An air cylinder's end cushion is adjusted by a screw that throttles trapped air. Distances run outward from the seat.

- Seat: the edge of a 5 mm hole at the bottom of an 8 mm bore. The bore is smooth for 14 mm, but for a 3 mm hole in its side, centred 3 mm from the seat, where the trapped air enters.
- Seal in that bore: O-ring 5.5 × 1.5 mm.
- A fixed gland closes the bore from 21 to 35 mm and has an M6 × 0.75 thread through it. The screw goes into the gland from inside and must never come out under pressure.
- A 3 mm lock nut sits on the gland, in a 20 mm well. The housing's surface is at 44 mm.
- Shut to fully open in about eight turns, set by a screwdriver through the nut's box spanner.
- Up to 2.2 MPa, moist air, −5 to 60 °C.
- 240 a year.

Eight turns of 0.75 mm give 6 mm of travel, and that sets the lengths.

The tip tapers from 3 to 5.4 mm over 6 mm. It closes the 5 mm hole 5 mm from its end, and each turn changes the diameter at the seat by 0.3 mm, which is fine enough to tune by.

Behind it, a 7.9 mm body guides the needle in its bore. The body ends 20 mm from the tip. Shut, that shoulder stands 15 mm from the seat; after 6 mm it meets the gland at 21 mm. It can't pass the M6 thread, so the needle is captive.

The O-ring groove, 5.5 mm at the root, squeezes the cord 17%. Its middle moves from 6 to 12 mm and so stays in the smooth bore. Shut, the 2 mm groove begins at 5 mm, 0.5 mm clear of the air hole.

The threaded shank brings the length to 44 mm, with a 1.6 mm slot at the end. Type 303 resists moist air and turns cleanly from bar.

The part in FreeCAD (millimetres):

```python
"""Cushion needle. z runs outward from its tip, which stands 5 mm inward of the seat when shut."""

import FreeCAD as App
import Part
from FreeCAD import Vector

EDGE = 0.5
NEEDLE_WELL_D = 20
NEEDLE_BORE = 8
NEEDLE_L = 44
NEEDLE_BODY = 20
NEEDLE_GROOVE = (5.5, 10, 2)
NEEDLE_M = 6
NEEDLE_RUN_OUT = (4.9, NEEDLE_BODY, 2)
SLOT_W = 1.6
SLOT_H = 1.5


def shaft(d, z0, z1, low=EDGE, high=EDGE):
    """One diameter with a chamfer at each end; 0 leaves that end square."""
    return list(dict.fromkeys([(d - 2 * low, z0), (d, z0 + low), (d, z1 - high), (d - 2 * high, z1)]))


NEEDLE = [(3, 0), (5.4, 6)] + shaft(NEEDLE_BORE - 0.1, 8, NEEDLE_BODY, EDGE, 0) + shaft(NEEDLE_M, NEEDLE_BODY, NEEDLE_L, 0)


def revolved(points):
    section = [Vector(d / 2, 0, z) for d, z in points]
    face = Part.Face(Part.makePolygon(section + section[:1]))
    return face.revolve(Vector(0, 0, 0), Vector(0, 0, 1), 360)


def turned(outline):
    return revolved([(0, outline[0][1]), *outline, (0, outline[-1][1])])


def grooved(shape, from_d, *grooves):
    for d, z, w in grooves:
        shape = shape.cut(revolved([(from_d, z), (d, z), (d, z + w), (from_d, z + w)]))
    return shape.removeSplitter()


needle = turned(NEEDLE)
needle = grooved(needle, NEEDLE_BORE, NEEDLE_GROOVE, NEEDLE_RUN_OUT)
slot = Part.makeBox(NEEDLE_WELL_D, SLOT_W, SLOT_H, Vector(-NEEDLE_WELL_D / 2, -SLOT_W / 2, NEEDLE_L - SLOT_H))
needle = needle.cut(slot)

result = needle
Part.show(result)
```
